In a syringe pump's pusher, two jaws grip the plunger and have to close evenly on the centre line when one knob is turned. We need the screw that moves them, 400 a year. Take the centre line as datum. A fixed fork there, 6 mm thick with a slot 5.4 mm wide, must locate the screw lengthwise.

The jaws have M8 threads about 15 mm long, the rear one right-handed and the front one left-handed. They start 3.4 mm from the centre and travel out until their outer ends are 46 mm from it. The knob has a 6 mm bore, 15 mm deep, starting 46 mm in front of the centre, with an M3 set screw at 55 mm. A pulled plunger spreads the jaws with about 90 N each, and a hard twist of the knob gives perhaps 1 N m. Ethanol is wiped over it.

Opposite threads on one screw move both jaws equally, so the plunger stays on the centre line. Each thread runs from the middle out to 44 mm, which leaves a jaw about 12 mm of engagement when it is fully open.

The fork needs a neck: 5 mm in diameter and 6.1 mm long, so the screw turns with 0.1 mm of end play. It is the weakest place, since it drives the rear jaw. A twist of 1 N m gives 16 × 1000 / (π × 5³) = 41 MPa there, and the jaws' 90 N add under 5 MPa. Free-cutting 303 stainless takes both and stands up to ethanol.

The knob's end is a 5.97 mm stub reaching 60 mm from the centre, with a flat 0.5 mm deep for the set screw. It is thinner than the M8 thread's core, so the front jaw passes over it and screws on from that end.

All of it is turned from bar; the flat is milled afterwards.

CAD program (OpenSCAD, mm):

```openscad
// Jaw screw.

$fn = 96;

CHAMFER = 0.5;
FLAT = 0.5;
SLIDE_PLAY = 0.1;
ANVIL_W = 6;
JAW_SCREW_D = 8;
NECK_D = 5;
JAW_THREAD = 44;
JAW_STUB_D = 6;
JAW_STUB_END = 60;
JAW_KNOB_LOCK = 55;

// A round piece about z, from its outline of [diameter, z].
module turned(outline) {
    rotate_extrude()
        polygon(concat(
            [[0, outline[0][1]]],
            [for (p = outline) [p[0] / 2, p[1]]],
            [[0, outline[len(outline) - 1][1]]]
        ));
}

// A set screw's flat on the -x side of a shaft.
module flat_at(d, z, length) {
    translate([-d / 2, 0, z])
        cube([2 * FLAT, d, length], center = true);
}

NECK = (ANVIL_W + SLIDE_PLAY) / 2;
JAW_SCREW = [
    [JAW_STUB_D - 1.03, -JAW_STUB_END],
    [JAW_STUB_D - 0.03, -JAW_STUB_END + CHAMFER],
    [JAW_STUB_D - 0.03, -JAW_THREAD],
    [JAW_SCREW_D, 1 - JAW_THREAD],
    [JAW_SCREW_D, -NECK],
    [NECK_D, -NECK],
    [NECK_D, NECK],
    [JAW_SCREW_D, NECK],
    [JAW_SCREW_D, JAW_THREAD - 0.8],
    [JAW_SCREW_D - 1.6, JAW_THREAD]
];

difference() {
    turned(JAW_SCREW);
    flat_at(JAW_STUB_D, -JAW_KNOB_LOCK, 6);
}
```
